A servo motor behind a robot's elbow turns the forearm through gears in an oil room. We need the pinion that links them. Levels run along the motor's axis, positive toward the gears.

- Motor: shaft 11.01 mm, end at −42, key 4 × 4 × 22 from −71 to −49. The bracket's inner face is at −68.
- Seal: for a 16 mm shaft, between −40 and −35, in a cover whose 18 mm hole continues to −24.
- Driven wheel: module 0.8, 68 teeth, face −22 to −14, 34 mm away.
- Bearing: 8 × 16 × 5, from 2 to 7, in the housing ahead.

The motor must come out with its pinion without opening the oil room's cover. Peak torque is 2 Nm, reversing. One per robot, 1,000 a year.

Taking the motor out through the seal sets the limit: everything ahead of the 16 mm land must be smaller. At 34 mm centres the pinion has 17 teeth of module 0.8 and measures 15.2 mm over the tips. The seal's lip is about 15 mm when free, so the tips brush it by 0.1 mm as they pass, and it is greased first. With a plain 0.4 mm chamfer, the land's front edge would also start at 15.2 mm and could nick the lip. That edge is therefore a smooth 30 degree cone, from 14 mm at −33 to 16 mm at −34.7.

The gear sits about 50 mm beyond the bracket. An overhung pinion would tilt in its mesh, so the piece runs on to an 8 mm journal in the far bearing. A press fit would stop the motor from coming out freely: at 8.005 mm the journal would grip the 8 mm bearing by 0.005 mm. A bearing dragged along would hit the driven wheel, whose tips come within 34 − 28 = 6 mm of the axis, while the bearing's radius is 8 mm. The journal is therefore ground to 7.984 to 7.990 mm. In a bearing bore of 7.992 to 8 mm it has 0.002 to 0.016 mm of play, so that it slides out and leaves the bearing in its seat.

The rear is a 20 mm hub with an 11 mm bore, 26.5 deep. Its keyway ends in a 5 mm cross hole, where the slotting tool runs out. An M4 set screw bears on the key.

It is turned and hobbed from case-hardening steel. Tooth force is only 2 / 0.0068 = 294 N, but both teeth and seal land need a hard surface, and so does the journal, on which the loose ring can creep. Land and journal are ground. The teeth, from −23 to −13, overlap the wheel by 1 mm at each end.

The model, in build123d:

```python
"""Roll pinion."""

import math
from typing import NamedTuple
from build123d import *

class Gear(NamedTuple):
    """Involute teeth of 20 degrees between two levels along Z; a tooth stands on +X. backlash: its thinning, times the module."""
    module: float
    teeth: int
    start: float
    end: float
    shift: float = 0
    backlash: float = 0.02

    @property
    def tip(self):
        return self.module * (self.teeth + 2 + 2 * self.shift)


class Turned(NamedTuple):
    """A round piece along Z from start: (diameter, up to) for each step outside and inside."""
    start: float
    outside: tuple
    inside: tuple = ()
    edge: float = 0.5


class Key(NamedTuple):
    """A parallel key to DIN 6885 on the +X side of a shaft."""
    shaft: float
    middle: float
    width: float
    height: float
    length: float
    sunk: float


class Flat(NamedTuple):
    """A face milled from level start to level end over a box; with a corner radius it is a pocket."""
    axis: object
    box: tuple
    start: float
    end: float
    corner: float = 0


class Bore(NamedTuple):
    """Round seats from level start to level end. rough: the hole that is there before; island: a spigot left standing; sunk: a thread leads into it."""
    axis: object
    points: list
    d: float
    start: float
    end: float
    rough: float = 0
    fit: bool = False
    island: float = 0
    sunk: bool = False


class Holes(NamedTuple):
    """Holes from level start to level end: "drill", "tap", "ream", "spot" with a flat floor, or "lead", the cone that leads an O-ring in. fine: a pitch."""
    axis: object
    points: list
    d: float
    start: float
    end: float
    kind: str = "drill"
    through: bool = False
    in_jig: bool = False
    fine: float = 0

    @property
    def pitch(self):
        return self.fine or PITCH.get(self.d, 0)


def polar(radius, angle, about=(0, 0)):
    return about[0] + radius * math.cos(math.radians(angle)), about[1] + radius * math.sin(math.radians(angle))


CENTRE = [(0, 0)]
LEAD_IN = 0.5
JOURNAL_PLAY = 0.013  # the middle of 7.984 to 7.990, which slides out of the 8 mm bearing
LEAD_ANGLE = 30
PITCH = {3: 0.5, 4: 0.7, 5: 0.8, 6: 1, 8: 1.25, 10: 1.5, 12: 1.75, 16: 2}
DRILL_POINT, JIG_POINT, TAP_RUN_OUT, LARGEST_DRILL = 140, 118, 2.5, 25  # degrees; pitches drilled past the thread; larger drills are flat
PINION_SEAL = (16, 24, 5)
WRIST_SHAFT = 11
MOTOR_KEY = Key(WRIST_SHAFT, -20, 4, 4, 22, 2.5)
CASE_FLOOR = 2
COVER_BACK = -40
ROLL_PINION_TEETH = Gear(0.8, 17, -23, -13)
ROLL_HUB, ROLL_KEYWAY_END, ROLL_SET_LEVEL = 20, -46, -62
ROLL_PINION = Turned(-68, ((ROLL_HUB, COVER_BACK - 1), (PINION_SEAL[0], -33), (11, -23), (ROLL_PINION_TEETH.tip, -13), (10, CASE_FLOOR), (8 - JOURNAL_PLAY, 7)), edge=0.4)
SEAL_LEAD = [(7, -33), (8, -34.7), (9, -34.7), (9, -33)]  # (radius, level) of what is turned off the land's front edge, to leave a cone for the seal's lip
ROLL_PINION_CUTS = [Holes("Z", CENTRE, WRIST_SHAFT, ROLL_PINION.start, -41.5, "ream", in_jig=True),
                    Holes("X", [(0, ROLL_SET_LEVEL)], 4, ROLL_HUB / 2, 4.5, "tap", True),
                    Holes("X", [(0, ROLL_KEYWAY_END)], 5, ROLL_HUB / 2, 4.5, through=True)]  # the keyway runs out into it


def spot(axis, point, level):
    """The point at that level along an axis; the other two coordinates keep their order."""
    if isinstance(axis, Plane):
        return axis.from_local_coords((*point, level))
    k = "XYZ".index(axis)
    return Vector((*point[:k], level, *point[k:]))


def plane_at(axis, point, level, way=1):
    origin = spot(axis, point, level)
    return Plane(origin, x_dir=spot(axis, (point[0] + 1, point[1]), level) - origin, z_dir=spot(axis, point, level + way) - origin)


def polygon(points, plane=Plane.XY):
    return plane * Face(Wire.make_polygon([(*p, 0) for p in points]))


def outline(circles, grow=0.0, level=0.0):
    """The face inside a string drawn anticlockwise round circles (x, y, r); a negative radius makes a hollow."""
    rounds = [((x, y), r + grow) for x, y, r in circles]
    normals = [math.degrees(math.atan2(b[1] - a[1], b[0] - a[0]) - math.acos((ra - rb) / math.dist(a, b)))
               for (a, ra), (b, rb) in zip(rounds, rounds[1:] + rounds[:1])]
    edges = []
    for k, (centre, r) in enumerate(rounds):
        sweep_angle = (normals[k] - normals[k - 1]) % 360 - (360 if r < 0 else 0)
        arc = [(*polar(r, normals[k - 1] + share * sweep_angle, centre), level) for share in (0, 0.5, 1)]
        following, next_r = rounds[(k + 1) % len(rounds)]
        edges += [Edge.make_three_point_arc(*arc), Edge.make_line(arc[2], (*polar(next_r, normals[k], following), level))]
    return Face(Wire(edges))


def hole_section(cut):
    """Half the section of a hole or bore, as (radius, depth)."""
    r, depth = cut.d / 2, abs(cut.end - cut.start)
    if isinstance(cut, Bore):
        mouth = [(r + LEAD_IN + 0.2, -0.2), (r, LEAD_IN)] if cut.fit and not cut.sunk else [(r, -0.2)]
        return [(cut.island / 2, -0.2), *mouth, (r, depth), (cut.island / 2, depth)]
    if cut.kind == "lead":
        slope = math.tan(math.radians(LEAD_ANGLE))
        return [(0, -0.2), (r + (depth + 0.2) * slope, -0.2), (r - slope, depth + 1), (0, depth + 1)]
    if cut.through or cut.kind == "spot":
        return [(0, -0.2), (r, -0.2), (r, depth + cut.through), (0, depth + cut.through)]
    pilot, beyond = {"tap": (r - cut.pitch / 2, TAP_RUN_OUT * cut.pitch),
                     "ream": (r - (0.03 if cut.d <= 13 or cut.in_jig else 0.25), 1), "drill": (r, 0)}[cut.kind]
    run_out = [(pilot, depth), (pilot, depth + beyond)] if beyond else []
    point = pilot / math.tan(math.radians((JIG_POINT if cut.in_jig else DRILL_POINT) / 2)) if 2 * pilot <= LARGEST_DRILL else 0
    return [(0, -0.2), (r, -0.2), (r, depth), *run_out, (0, depth + beyond + point)]


def machine(cuts):
    """Takes milled faces, bores and holes off the part that is being built."""
    for cut in cuts:
        way = math.copysign(1, cut.end - cut.start)
        if isinstance(cut, Flat):
            u0, v0, u1, v1 = cut.box
            face = Face.make_rect(u1 - u0, v1 - v0, plane_at(cut.axis, ((u0 + u1) / 2, (v0 + v1) / 2), cut.end, -way))
            face = face.fillet_2d(cut.corner, face.vertices()) if cut.corner else face
            extrude(face, abs(cut.end - cut.start) + 0.2, dir=plane_at(cut.axis, (0, 0), 0, -way).z_dir, mode=Mode.SUBTRACT)
        else:
            tool = Solid.revolve(polygon(hole_section(cut), Plane.XZ), 360, Axis.Z)
            add([plane_at(cut.axis, point, cut.start, way) * tool for point in cut.points], mode=Mode.SUBTRACT)


def contour(start, steps, edge, inside=False):
    """The (radius, z) corners along turned steps, with a chamfer on each edge that stands out."""
    points, way = [], -1 if inside else 1
    for k, (d, end) in enumerate(steps):
        drops = [way * (d - steps[n][0]) / 2 if 0 <= n < len(steps) else math.inf for n in (k - 1, k + 1)]
        first, last = (max(0, min(edge, drop / 2, (end - start) / 3)) if d else 0 for drop in drops)
        points += [(d / 2 - way * first, start), (d / 2, start + first), (d / 2, end - last), (d / 2 - way * last, end)]
        start = end
    return list(dict.fromkeys(points))


def half_section(piece):
    inside = contour(piece.start, piece.inside or ((0, piece.outside[-1][1]),), piece.edge, True)
    return polygon(contour(piece.start, piece.outside, piece.edge) + inside[::-1], Plane.XZ)


def gap_section(module, teeth, shift, backlash, pressure_angle=20):
    """The room between two involute teeth, centred on +X. Below the working flank it narrows in a straight line."""
    pressure = math.radians(pressure_angle)
    pitch_r = module * teeth / 2
    base_r, root_r, top_r = pitch_r * math.cos(pressure), pitch_r + (shift - 1.25) * module, pitch_r + (shift + 1.15) * module
    at_base = (math.pi / 2 - 2 * shift * math.tan(pressure) + backlash) / teeth - math.tan(pressure) + pressure
    low_r = root_r if root_r > 1.02 * base_r else base_r / math.cos(pressure - 0.15)
    radii = [low_r + (top_r - low_r) * share for share in (0, 0.15, 0.4, 0.7, 1)]
    angles = [math.degrees(at_base + math.tan(math.acos(base_r / r)) - math.acos(base_r / r)) for r in radii]
    left, right = ([polar(r, side * a) for r, a in zip(radii, angles)] for side in (1, -1))
    floor = [polar(root_r, 0.8 * side * angles[0]) for side in (1, -1)] if root_r < low_r else []
    path = [left[0], *floor, right[0]]
    return Wire([Edge.make_spline([Vector(p) for p in left[::-1]]), *(Edge.make_line(a, b) for a, b in zip(path, path[1:])),
                 Edge.make_spline([Vector(p) for p in right]), Edge.make_three_point_arc(right[-1], (top_r, 0), left[-1])])


def all_round(shape, count):
    return [shape.rotate(Axis.Z, (k + 0.5) * 360 / count) for k in range(count)]


def tooth_gaps(gear):
    face = Pos(0, 0, gear.start - 0.5) * Face(gap_section(gear.module, gear.teeth, gear.shift, gear.backlash))
    return all_round(Solid.extrude(face, (0, 0, gear.end - gear.start + 1)), gear.teeth)


def slot_face(length, width, plane):
    return plane * outline([((length - width) / 2, 0, width / 2), ((width - length) / 2, 0, width / 2)])


def key_plane(key):
    return Plane((key.shaft / 2 - key.sunk, 0, key.middle), x_dir=(0, 0, 1), z_dir=(1, 0, 0))


def key_top(key):
    return key.shaft / 2 - key.sunk + key.height


def keyway_depth(key):
    return key_top(key) + 0.2


def cut_keyseat(key):
    extrude(slot_face(key.length, key.width, key_plane(key)), key.sunk + 0.5, dir=(1, 0, 0), mode=Mode.SUBTRACT)


def cut_keyway(key, start, end, frame=Location()):
    add(frame * Solid.make_box(keyway_depth(key), key.width, end - start, Plane((0, -key.width / 2, start))), mode=Mode.SUBTRACT)


def turned_piece(profile, cuts=(), teeth=None, keyseat=None, keyway=None, flats=()):
    """A lathe piece with its holes, teeth, key slots and drive flats (across, from, to)."""
    with BuildPart() as piece:
        revolve(half_section(profile), Axis.Z)
        machine(cuts)
        if teeth:
            add(tooth_gaps(teeth), mode=Mode.SUBTRACT)
        if keyseat:
            cut_keyseat(keyseat)
        if keyway:
            cut_keyway(keyway, profile.start, profile.outside[-1][1])
        for across, start, end in flats:
            with Locations(*[(side * (across / 2 + 2), 0, (start + end) / 2) for side in (1, -1)]):
                Box(4, 2 * across, abs(end - start), mode=Mode.SUBTRACT)
    return piece.part


with BuildPart() as piece:
    add(turned_piece(ROLL_PINION, ROLL_PINION_CUTS, ROLL_PINION_TEETH))
    revolve(polygon(SEAL_LEAD, Plane.XZ), Axis.Z, mode=Mode.SUBTRACT)
    cut_keyway(MOTOR_KEY, ROLL_PINION.start, ROLL_KEYWAY_END)

result = piece.part
```
